This is the large sail of a dragon's wing, stretched between forearm and fingers.

It lies flat in one plane. With the wrist as origin and x toward the elbow, in mm, the elbow is at (803, 0) and the wing's rear corner at (1,243, −455). Three stiff fingers leave the wrist at 50°, 41.8° and 29.6° and are 2,300, 2,275 and 2,260 long. Foam pads above and below clamp it along forearm and fingers with glue. From elbow to rear corner it is sewn to a smaller panel, and a steel bar is glued on above that seam. The body's flank, whose scales stand out up to 5 mm, comes close at the rear corner; keep 5 mm away from it.

The wing beats through 25° every 6 s. Parked in a gale the sail sees 240 Pa. The outer edge, from fingertip to fingertip and back to the body, is free: it must not flutter, and it should look like a bat's wing. Rain and sun all season. Two wings a figure, 24 a year.

Since all its supports lie in one plane, the sail can be cut flat from coated cloth, 1 mm thick, with no darts. Turned over, the same pattern serves the other wing. It measures about 1.9 × 2.15 m.

The free edge is cut in arcs that curve inward between the fingertips, about 80 mm deep in the first gap and 160 mm in the second. A hollow edge is pulled taut by its ends. A bulging one would have slack cloth outside the line between them, and it would flap. The same arcs give the bat's outline.

The cloth ends at 97.5% of each finger's length, so the foam tips stand out beyond it. Along the first finger it follows the middle of the pads up to 85%.

At the seam I add a 12 mm allowance to sew down on the small panel. It starts about 100 mm from the elbow, where the arm leaves room. Near the body the edge is trimmed where it would meet the smooth flank grown by 18 mm, with the wing at mid-beat. The flank slopes and the grown form is faceted, so about 15 mm of that is true gap. The scales take up to 5 mm of it, and at the bottom of the beat the edge sinks about 3 mm nearer, which leaves 7 mm where 5 mm is needed. A trim of 6 mm would leave nothing: the scales take 5 mm and the corner, then closer to the hinge, sinks about 1 mm, so the sail could rub on them. The small panel's corner, sewn on there, needs the same 18 mm; I ask its designer for it.

The part in FreeCAD (millimetres):

```python
"""Hand membrane."""

import math
import FreeCAD as App
import Part
from FreeCAD import Vector

SPINE = [
    (-1602, -405, 1165, 89, 53, 14, 124, 140),
    (-1512, -272, 1355, 56, 46, 6, 130, 142),
    (-1375, -148, 1525, 30, 28, 0, 132, 150),
    (-1150, -38, 1642, 14, 8, 0, 142, 172),
    (-905, 0, 1628, 0, 0, 0, 160, 208),
    (-700, 0, 1568, 0, 0, 0, 200, 272),
    (-450, 0, 1510, 0, 0, 0, 235, 330),
    (-200, 0, 1465, 0, 0, 0, 250, 352),
    (50, 0, 1410, 0, -6, 0, 245, 338),
    (320, 0, 1320, 0, -16, 0, 220, 290),
    (580, 0, 1228, 0, -22, 0, 185, 225),
    (880, 0, 1104, 0, -22, 0, 145, 170),
    (1210, 0, 973, 0, -22, 0, 110, 125),
    (1540, 0, 834, 0, -19, 0, 78, 88),
    (1900, 0, 764, 0, -5, 0, 52, 62),
    (2250, 0, 762, 0, 0, 0, 30, 40),
    (2440, 0, 738, 0, -12, 0, 9, 10),
]
FULLNESS, GABLE = 0.2, 0.22  # how square the section is, and how it rises to the ridge
ELBOW, WRIST, WING_REAR = Vector(-200, -572, 2116), Vector(-884, -785, 2479), Vector(-26, -78, 1760)
MEMBRANE, MEMBRANE_UNDER = 1, 23  # its thickness, and how far it lies under the middle of the arm's tube
FINGERS = [(50, 2300), (41.8, 2275), (29.6, 2260)]  # angle from the forearm, length
SCALLOPS = [Vector(1530, 1505, 0), Vector(1712, 1121, 0)]  # deepest points between the finger tips
TRAILING_EDGE = [Vector(1686, 823, 0), Vector(1408, 483, 0), Vector(1222, 104, 0), Vector(1165, -235, 0)]


def spline(rows, dims):
    """The distance of each row along a smooth line through the rows, and a function that gives the row at any distance."""
    knots = [0]
    for a, b in zip(rows, rows[1:]):
        knots.append(knots[-1] + math.dist(a[:dims], b[:dims]))
    rates = [[(v - u) / (t - s) for u, v in zip(a, b)] for a, b, s, t in zip(rows, rows[1:], knots, knots[1:])]
    slopes = [rates[0]]
    for a, b in zip(rates, rates[1:]):
        slopes.append([2 * p * q / (p + q) if p * q > 0 else 0 for p, q in zip(a, b)])
    slopes.append(rates[-1])

    def row(s):
        k = max(i for i in range(len(rows) - 1) if knots[i] <= s)
        h = knots[k + 1] - knots[k]
        t = (s - knots[k]) / h
        return [(1 + 2 * t) * (1 - t) ** 2 * a + t * (1 - t) ** 2 * h * p + t * t * (3 - 2 * t) * b + t * t * (t - 1) * h * q
                for a, b, p, q in zip(rows[k], rows[k + 1], slopes[k], slopes[k + 1])]
    return knots, row


def spaced(start, end, step):
    """Stations from start to end, about step apart."""
    stations = [start]
    while stations[-1] < end:
        stations.append(stations[-1] + step)
    return [start + (s - start) * (end - start) / (stations[-1] - start) for s in stations]


KNOTS, spine_row = spline(SPINE, 3)


def station(s):
    """The section at s: its place (x to the head, y to the dragon's left, z to the ridge), half width and half depth."""
    x, y, z, heading, dip, roll, wide, deep = spine_row(s)
    return App.Placement(Vector(x, y, z), App.Rotation(180 + heading, dip, roll)), wide, deep


def contour(wide, deep, u):
    """y and z of a half section, from the ridge (u = 0) to the keel (u = 1)."""
    across, up = math.sin(math.pi * u), math.cos(math.pi * u)
    return wide * across * (1 + FULLNESS * up * up), deep * up * (1 - GABLE * across * up * up)


def half_ring(place, wide, deep, side, count):
    points = []
    for j in range(count + 1):
        y, z = contour(wide, deep, j / count)
        points.append(place.multVec(Vector(0, side * y, z)))
    return points


def torso_form(grown=0):
    """The torso as a plain solid, which legs, wings and pillar are fitted to."""
    count = 12
    stations = [station(s) for s in spaced(KNOTS[3], KNOTS[11], 90)]
    sides = [[half_ring(place, wide + grown, deep + grown, side, count) for place, wide, deep in stations] for side in (1, -1)]
    facets = [sides[0][end] + sides[1][end][-2:0:-1] for end in (0, -1)]
    for rings in sides:
        for a, b in zip(rings, rings[1:]):
            for j in range(count):
                facets += [[a[j], a[j + 1], b[j]], [b[j], b[j + 1], a[j + 1]]]
    faces = [Part.Face(Part.makePolygon(corners + corners[:1])) for corners in facets]
    solid = Part.Solid(Part.Shell(faces))
    if solid.Volume < 0:
        solid.reverse()
    return solid


hand_x = ELBOW - WRIST
hand_z = (WING_REAR - WRIST).cross(ELBOW - WRIST)  # z points to the underside
HAND = App.Placement(WRIST, App.Rotation(hand_x, hand_z.cross(hand_x), hand_z, "ZXY"))
UNDER = HAND.Rotation.multVec(Vector(0, 0, MEMBRANE_UNDER))
PANEL = App.Placement(WRIST + UNDER, HAND.Rotation)


def flat(place, point):
    local = place.inverse().multVec(point)
    return Vector(local.x, local.y, 0)


def finger_point(k, share, droop=0):
    angle, length = FINGERS[k]
    return App.Rotation(Vector(0, 0, 1), angle).multVec(Vector(length * share, droop, 0))


SEAM = 12
SEAM_LINE = [flat(HAND, p) for p in (ELBOW, WING_REAR)]
SEAM_WAY = (SEAM_LINE[1] - SEAM_LINE[0]).normalize()


def cloth(outline):
    """A panel of the membrane, trimmed clear of the back."""
    torso = torso_form(18).transformed(PANEL.inverse().toMatrix())  # room for the scales, the beat and a 5 mm gap
    trimmed = outline.cut(torso)
    return max(trimmed.Faces, key=lambda face: face.Area).extrude(Vector(0, 0, MEMBRANE))


tips = [finger_point(k, 0.975, -22) for k in range(3)]
rear = flat(HAND, WING_REAR)
seam_out = Vector(SEAM_WAY.y, -SEAM_WAY.x, 0)
allowance = [SEAM_LINE[k] + SEAM_WAY * along + seam_out * SEAM for k, along in ((1, -SEAM), (0, 110))]  # it is sewn down on the root panel
allowance.append(SEAM_LINE[0] + SEAM_WAY * (110 - SEAM))

edges = Part.makePolygon([rear] + allowance + [flat(HAND, ELBOW), Vector(0, 0, 0), finger_point(0, 0.85), tips[0]]).Edges
for a, b, deepest in zip(tips, tips[1:], SCALLOPS):
    edges.append(Part.Arc(a, deepest, b).toShape())
edges.append(Part.Arc(tips[2], TRAILING_EDGE[0], TRAILING_EDGE[1]).toShape())
edges.append(Part.Arc(TRAILING_EDGE[1], TRAILING_EDGE[2], TRAILING_EDGE[3]).toShape())

# hollow arc of radius 350 to the rear
chord = rear - TRAILING_EDGE[-1]
sagitta = 350 - math.sqrt(350 ** 2 - (chord.Length / 2) ** 2)
deepest = TRAILING_EDGE[-1] + chord * 0.5 + Vector(chord.y, -chord.x, 0).normalize() * sagitta
edges.append(Part.Arc(TRAILING_EDGE[-1], deepest, rear).toShape())

result = cloth(Part.Face(Part.Wire(edges)))
Part.show(result)
```
